- Holds a vacuum station's dust bag at 13 kPa suction and passes its air down to a mains motor. 100,000 a year.
- Datum: station's centre on the floor; x right, y back, z up (mm).
- Bag enters from above. Its 28 inlet is in the left wall at y −22, z 225; switch leads pass 42 below. A duct seals there from outside, mouth at x −77.6, filling y −38 to −6 up to z 241.5.
- Above: housing ceiling at z 253 with 2 mm foam; screws at (89.6, ±64.2), (−81, 50), (−81, −52). Its spigot supports the front, back and right walls from inside.
- Below: posts at z 116 under (86, −11), (−58, 58), (−58, 14), (−14, 59). Motor centre (42, 26): seal at z 121, radius 31 to 34.5; case rim at z 119, screws on radius 52.6 at 45°, 175°, 295°. A 72 x 5 filter lies over it, under a cage of radius 39 that reaches up to z 134.5 and keeps the bag off. A dock panel, its back at y −43.7 and its top at z 114, needs backing at x ±60.
- Room: x ±99.8, y ±73.8.
- No finger may reach the impeller.

The chamber must stay tight and keep its shape at 13 kPa beside a mains motor. I mould it in one piece in flame-retardant ABS, with 2.5 mm walls and 0.55° of draft; one slide forms the inlet and the lead hole.

- The housing's spigot holds three walls. The left wall has no such help, so it gets a flange 14 mm wide and three outside ribs, placed clear of the duct.
- The rim stops 1.35 mm under the ceiling and squeezes the 2 mm foam by a third. Screw bosses touch the ceiling and set that squeeze.
- A round dish takes the filter, and its underside is the flat for the motor's seal. Its floor is a guard with 4.5 mm slots, too narrow for a finger.
- Floor ribs 5 mm high and ribs on the walls keep the bag from sticking to them, so air reaches the dish from all round.
- The motor case's screw at 45° lies close to the chamber's rounded corner. A full round boss would stand up to 0.6 mm out past the wall there, and that ledge is an undercut that would lock the part in the mould. So I cut the boss back flush with the wall, which leaves 1.35 mm of plastic beside its pilot hole.

The part in CadQuery (millimetres):

```python
"""Bag chamber."""

from math import atan2, cos, degrees, dist, radians, sin, tan
import cadquery as cq


def polar(radius, angle, centre=(0, 0)):
    return centre[0] + radius * cos(radians(angle)), centre[1] + radius * sin(radians(angle))


WALL = 2
DRAFT = 1
DEEP_DRAFT = 0.6
COVE = WALL / 2  # radius of an inside corner
BIG = {"pilot": 2.3, "boss": 6.2}  # ISO 7049 ST2.9
ST_Y = 78
ST_WALL = 3
ST_DRAFT = 0.55
RECESS_TOP = 113
ST_TOP = 256
DOCK_Y = -45.7
ST_POSTS, ST_POST_TOP = [(86, -11), (-58, 58), (-58, 14), (-14, 59)], 116
CHAMBER_X, CHAMBER_Y, CHAMBER_R, CHAMBER_Z, CHAMBER_WALL = (-75, 98.6), 73.4, (12, 40), 127, 2.5
CHAMBER_TOP = ST_TOP - ST_WALL
CHAMBER_RIM = CHAMBER_TOP - 1.35
CHAMBER_SCREWS = [(89.6, 64.2), (89.6, -64.2), (-81, 50), (-81, -52)]
CHAMBER_FLANGE_X = -89
CHAMBER_RIBS_Y, WALL_RIBS_X, BAG_RIB_H = (-46, 4, 34), (-35, 0, 35), 5
BAG_PORT_Y = -22
BAG_PORT_Z = 225
BAG_PORT_D = 28
BAG_LEAD_Y = -42
BAG_LEAD_D = 2.4
FAN = (42, 26)
DISH_Z = 121
DISH_R = 36
GUARD_RINGS = (7, 13, 19, 25)
GUARD_GAP = 4.5
SHELL_TOP = 119
SHELL_EARS = [polar(52.6, a, FAN) for a in (45, 175, 295)]


def discs(points, d, z0, z1, draft=DRAFT):
    """Round pegs that narrow from z0 to z1."""
    return cq.Workplane(origin=(0, 0, z0)).pushPoints(points).circle(d / 2).extrude(z1 - z0, taper=draft)


def rects(points, width, height, z0, z1, draft=DRAFT):
    """Rectangular pegs that narrow from z0 to z1."""
    return cq.Workplane(origin=(0, 0, z0)).pushPoints(points).rect(width, height).extrude(z1 - z0, taper=draft)


def chamber_block(inset, z0, z1, draft=ST_DRAFT):
    """The chamber's outline, set in all round, as a solid that narrows from z0 to z1."""
    outline = (
        cq.Sketch()
        .rect(CHAMBER_X[1] - CHAMBER_X[0] - 2 * inset, 2 * (CHAMBER_Y - inset))
        .vertices("<X")
        .fillet(CHAMBER_R[0] - inset)
        .reset()
        .vertices(">X")
        .fillet(CHAMBER_R[1] - inset)
        .reset()
    )
    return cq.Workplane(origin=(sum(CHAMBER_X) / 2, 0, z0)).placeSketch(outline).extrude(z1 - z0, taper=draft)


def pilots(points, mouth, bottom, size=BIG):
    return discs(points, size["pilot"], mouth, bottom, DEEP_DRAFT)


def bosses(part, points, root, tip, size=BIG):
    """Screw bosses, cored from the tip down to the wall, but no deeper than 8 pilot diameters."""
    height, way = abs(tip - root), 1 if tip > root else -1
    d = round(size["boss"] + 2 * height * tan(radians(DEEP_DRAFT)), 1)
    part = part.union(discs(points, d, root, tip, DEEP_DRAFT))
    return part.cut(pilots(points, tip, tip - way * min(height + 0.5, 8 * size["pilot"]), size))


floor, (left, right) = CHAMBER_Z + CHAMBER_WALL, CHAMBER_X
flange_z = CHAMBER_RIM - CHAMBER_WALL

chamber = chamber_block(0, CHAMBER_RIM, CHAMBER_Z)
chamber = chamber.union(discs([FAN], 2 * (DISH_R + WALL), CHAMBER_Z, DISH_Z))

# The housing's spigot holds three walls; a flange and ribs hold the fourth against the duct's gasket
flange = (
    cq.Workplane(origin=(CHAMBER_FLANGE_X, -58, flange_z))
    .box(left + 1 - CHAMBER_FLANGE_X, 56 + 58, CHAMBER_WALL, centered=False)
    .edges("|Z and <X")
    .fillet(10)
)
rib_x0, rib_x1 = CHAMBER_FLANGE_X + 3, left + 4
flange_ribs = rects(
    [((rib_x0 + rib_x1) / 2, y) for y in CHAMBER_RIBS_Y], rib_x1 - rib_x0, 3.4, flange_z, CHAMBER_Z + 8, ST_DRAFT
)
chamber = chamber.union(flange).union(flange_ribs)

# Inside corners: round the dish, along the flanged wall, and between the ribs and the flange
dish_corner = cq.selectors.BoxSelector(
    (FAN[0] - 1, FAN[1] - 1, CHAMBER_Z - 0.1), (FAN[0] + 1, FAN[1] + 1, CHAMBER_Z + 0.1)
)
wall_corners = cq.selectors.BoxSelector((left - 0.1, -60, CHAMBER_Z + 3), (left + 1.5, 60, CHAMBER_RIM - 0.5))
rib_corners = cq.selectors.BoxSelector(
    (CHAMBER_FLANGE_X + 1, -48.5, flange_z - 0.1), (left + 1, 36.5, flange_z + 0.1)
)
chamber = chamber.edges(dish_corner + wall_corners + rib_corners).fillet(COVE)

for x, y in CHAMBER_SCREWS:
    inner = (x * 0.94, y * (0.94 if x > 0 else 1))
    lug = (
        cq.Workplane(origin=(0, 0, CHAMBER_RIM))
        .pushPoints([((x + inner[0]) / 2, (y + inner[1]) / 2)])
        .slot2D(dist((x, y), inner) + 6.4, 6.4, degrees(atan2(inner[1] - y, inner[0] - x)))
        .extrude(CHAMBER_TOP - 10 - CHAMBER_RIM, taper=DRAFT)
    )
    chamber = chamber.union(lug)
chamber = chamber.union(discs(CHAMBER_SCREWS, BIG["boss"], CHAMBER_RIM, CHAMBER_TOP, 0))  # set the squeeze of the rim's gasket

# leads in past the duct's gasket
lead_in = (
    cq.Workplane("XZ")
    .polyline([(left, CHAMBER_Z), (left + 2.6, CHAMBER_Z), (left, CHAMBER_Z + 3.2)])
    .close()
    .extrude(ST_Y, both=True)
)
chamber = chamber.cut(lead_in)

# back the top of the dock panel
dock_y0, dock_y1 = DOCK_Y + WALL + 0.1, DOCK_Y + 10
chamber = chamber.union(
    rects(
        [(x, (dock_y0 + dock_y1) / 2) for x in (-60, 60)], 2, dock_y1 - dock_y0, CHAMBER_Z, RECESS_TOP - 3, DEEP_DRAFT
    )
)

# Pockets whose walls are rounded into their floors
room = chamber_block(CHAMBER_WALL, CHAMBER_RIM, floor).faces("<Z").edges().fillet(CHAMBER_WALL / 2)
dish = discs([FAN], 2 * DISH_R, floor, DISH_Z + WALL).faces("<Z").edges().fillet(COVE)
chamber = chamber.cut(room).cut(dish)

# A guard that no finger passes, over the impeller
spokes = cq.Workplane(origin=(*FAN, DISH_Z))
for _ in range(4):
    spokes = spokes.transformed(rotate=(0, 0, 45)).rect(2 * DISH_R, 1.8).extrude(WALL)
for r in GUARD_RINGS:
    ring = cq.Workplane(origin=(*FAN, DISH_Z)).circle(r + GUARD_GAP).circle(r).extrude(WALL)
    chamber = chamber.cut(ring.cut(spokes))

# Ribs keep the bag off the floor and walls, and lead its air to the dish
rays = (
    cq.Workplane(origin=(*FAN, floor))
    .polarArray((DISH_R + 6 + 140) / 2, 165, 150, 11)
    .rect(140 - DISH_R - 6, 1.5)
    .extrude(BAG_RIB_H, taper=DRAFT)
    .intersect(chamber_block(10, floor, floor + BAG_RIB_H, DRAFT))
)
chamber = chamber.union(rays)
wall_ribs = [(x, way * (CHAMBER_Y - 3.8)) for x in WALL_RIBS_X for way in (1, -1)]
chamber = chamber.union(rects(wall_ribs, 3, 4.4, floor, BAG_PORT_Z, ST_DRAFT))
chamber = chamber.union(rects([(right - 3.8, 0)], 4.4, 3, floor, BAG_PORT_Z, ST_DRAFT))

chamber = chamber.cut(pilots(CHAMBER_SCREWS, CHAMBER_TOP, CHAMBER_TOP - 8.4))
chamber = bosses(chamber, ST_POSTS, CHAMBER_Z, ST_POST_TOP)
chamber = bosses(chamber, SHELL_EARS, CHAMBER_Z, SHELL_TOP)

# The boss at the rounded corner ends flush with the wall: a ledge there would lock the part in the mould
ledge = discs(SHELL_EARS[:1], 10, CHAMBER_Z, SHELL_TOP - 1, 0).cut(chamber_block(0, CHAMBER_RIM, SHELL_TOP - 1))
chamber = chamber.cut(ledge)

# sealant closes the small one round its leads
port = cq.Workplane("YZ", origin=(left - 1, 0, 0)).pushPoints([(BAG_PORT_Y, BAG_PORT_Z)]).circle(BAG_PORT_D / 2).extrude(5)
lead = (
    cq.Workplane("YZ", origin=(left - 1, 0, 0))
    .pushPoints([(BAG_PORT_Y, BAG_PORT_Z + BAG_LEAD_Y)])
    .circle(BAG_LEAD_D / 2)
    .extrude(5)
)
chamber = chamber.cut(port).cut(lead)

result = chamber
```
